- Closes the mouth of an 11 t lifting hook so that a slack sling cannot slip out. It carries no rated load.
- Datum: its pivot, an M6 screw. x runs along the shut latch to the hook's tip, z outward.
- Between its sides at the pivot sit a 17 mm lug and two spring coils, 37.2 mm wide in all and 31.4 across.
- The tip's rounded underside, 36 mm wide, lies at x = 84, z = 11 and is the outer stop. A 9 mm fin on the tip runs inward from there and can guide the latch sideways.
- Two spring legs press outward at x = 60, 9.5 mm either side of the middle, with up to about 17 N felt at the nose.
- It swings 65.8° inward, over a 17 mm rib with a recess on each side.
- Worked by a gloved thumb, outdoors.
- Yearly need: 6,000.

A part that only holds back slack slings can be a pressing. I take 3.04 mm DC01 strip through a progressive die, which pierces, notches, bends and parts it; then it is tumbled, zinc plated and passivated yellow.

The shape is a channel, stiff for its weight and open inward, so it can straddle the rib. Its ears stand parallel, 39 mm apart, to take the coils, with 6.6 mm holes for free play on the screw. From there each side tapers by 7 degrees. A straight channel would be 45 mm wide at the nose, more than the 36 mm tip; this one is about 28.

The nose, 85 mm from the pivot, is forked. The slot is 10.5 mm wide at its root, round the 9 mm fin, and opens to 13.5 so that it finds the fin. The two prongs stop under the tip, and an outward push only seats them harder. I estimate that it folds at about 3 kN.

CAD program (FreeCAD, mm):

```python
"""Latch. A tapered channel with parallel ears: x runs from the pivot to the nose, z outward."""

import FreeCAD as App
import Part
from FreeCAD import Vector
from math import acos, cos, radians, sin, tan

SHEET, BEND_R, TAPER = 3.04, 2, 7  # 11 gauge strip
EAR_GAP, EAR_R, EAR_HOLE, EAR_FLANK, HEEL_R = 39, 11.5, 6.6, 26, 40
KINK_X, WEB_X, WEB_Z = 14, 17.5, 8
FORK_X, FORK_W, FORK_MOUTH, NOSE_X, NOSE_L, NOSE_R = 69, 10.5, 13.5, 85, 4, 30
BEND_Z = WEB_Z - BEND_R
BEND_Y = EAR_GAP / 2 - BEND_R
BEND_AXIS = App.Placement(Vector(KINK_X, BEND_Y, BEND_Z), App.Rotation(Vector(0, 0, 1), -TAPER))

flank = radians(EAR_FLANK)
heel = EAR_R / sin(flank)


def edge_at(shape, point):
    """The edge whose middle is nearest to the point."""
    return min(shape.Edges, key=lambda e: e.CenterOfMass.distanceToPoint(point))


def latch_side():
    """Ear and flange in one plane, up to where the bend into the web begins. The origin is the pivot."""
    def at(x, z):
        return Vector(x, EAR_GAP / 2, z)

    nose = NOSE_X - NOSE_L
    ear_x, ear_z = EAR_R * sin(flank), EAR_R * cos(flank)
    turn = acos(1 - BEND_Z / NOSE_R)
    rise = nose - NOSE_R * sin(turn)
    outline = Part.Wire([
        Part.Arc(at(ear_x, ear_z), at(-EAR_R, 0), at(ear_x, -ear_z)).toShape(),
        Part.LineSegment(at(ear_x, -ear_z), at(heel, 0)).toShape(),
        Part.LineSegment(at(heel, 0), at(rise, 0)).toShape(),
        Part.Arc(
            at(rise, 0),
            at(rise + NOSE_R * sin(turn / 2), NOSE_R * (1 - cos(turn / 2))),
            at(nose, BEND_Z),
        ).toShape(),
        Part.LineSegment(at(nose, BEND_Z), at(heel - BEND_Z / tan(flank), BEND_Z)).toShape(),
        Part.LineSegment(at(heel - BEND_Z / tan(flank), BEND_Z), at(ear_x, ear_z)).toShape(),
    ])
    side = Part.Face(outline).extrude(Vector(0, SHEET, 0))
    side = side.makeFillet(HEEL_R, [edge_at(side, Vector(heel, (EAR_GAP + SHEET) / 2, 0))])
    return side.cut(Part.makeCylinder(EAR_HOLE / 2, SHEET, at(0, 0), Vector(0, 1, 0)))


def latch_web():
    """Half of the latch's back, with the fork that straddles the fin."""
    root, tip = (BEND_AXIS.multVec(Vector(x - KINK_X, 0, 0)) for x in (WEB_X, NOSE_X))
    outline = Part.makePolygon([
        Vector(root.x, 0, WEB_Z),
        Vector(FORK_X, 0, WEB_Z),
        Vector(FORK_X, FORK_W / 2, WEB_Z),
        Vector(tip.x, FORK_MOUTH / 2, WEB_Z),
        Vector(tip.x, tip.y, WEB_Z),
        Vector(root.x, root.y, WEB_Z),
        Vector(root.x, 0, WEB_Z),
    ])
    web = Part.Face(outline).extrude(Vector(0, 0, SHEET))
    return web.makeFillet(BEND_R, [edge_at(web, Vector(FORK_X, FORK_W / 2, WEB_Z + SHEET / 2))])


def nose_helix(radius):
    """A quarter turn about the bend over NOSE_L, running a few degrees past the bend on both sides."""
    past = 4
    lead = NOSE_L * past / 90
    helix = Part.makeHelix(4 * NOSE_L, NOSE_L + 2 * lead, radius)
    helix.Placement = App.Placement(
        Vector(end - NOSE_L - lead, 0, 0),
        App.Rotation(Vector(1, 0, 0), 90 - past) * App.Rotation(Vector(0, 1, 0), 90),
    )
    return helix.Edges[0]


start, end = WEB_X - KINK_X, NOSE_X - KINK_X
# Overlong, the slanted cut takes it to length
bend = Part.makePlane(end - start + NOSE_L, SHEET, Vector(start, BEND_R, 0))
bend = bend.revolve(Vector(0, 0, 0), Vector(1, 0, 0), 90)
# The nose is cut on a slant across the bend
slant = Part.makeRuledSurface(nose_helix(BEND_R / 2), nose_helix(2 * SHEET))
bend = bend.cut(slant.extrude(Vector(3 * NOSE_L, 0, 0)))
bend.Placement = BEND_AXIS

side = latch_side()
ahead = Part.makeBox(NOSE_X, 2 * NOSE_X, 2 * NOSE_X, Vector(KINK_X, -NOSE_X, -NOSE_X))
ear = side.cut(ahead)
flange = side.common(ahead).rotated(Vector(KINK_X, BEND_Y, 0), Vector(0, 0, -1), TAPER)

kink_z = (KINK_X - heel) * tan(flank)  # lower edge of the strip at the kink
kink = Part.Face(Part.makePolygon([
    Vector(KINK_X, EAR_GAP / 2, kink_z),
    Vector(KINK_X, EAR_GAP / 2 + SHEET, kink_z),
    Vector(KINK_X, EAR_GAP / 2 + SHEET, BEND_Z),
    Vector(KINK_X, EAR_GAP / 2, BEND_Z),
    Vector(KINK_X, EAR_GAP / 2, kink_z),
]))
kink = kink.revolve(Vector(KINK_X, BEND_Y, 0), Vector(0, 0, -1), TAPER)

half = ear.fuse(kink).fuse(flange).fuse(bend).fuse(latch_web()).removeSplitter()
latch = half.fuse(half.mirror(Vector(0, 0, 0), Vector(0, 1, 0))).removeSplitter()

result = latch
Part.show(result)
```
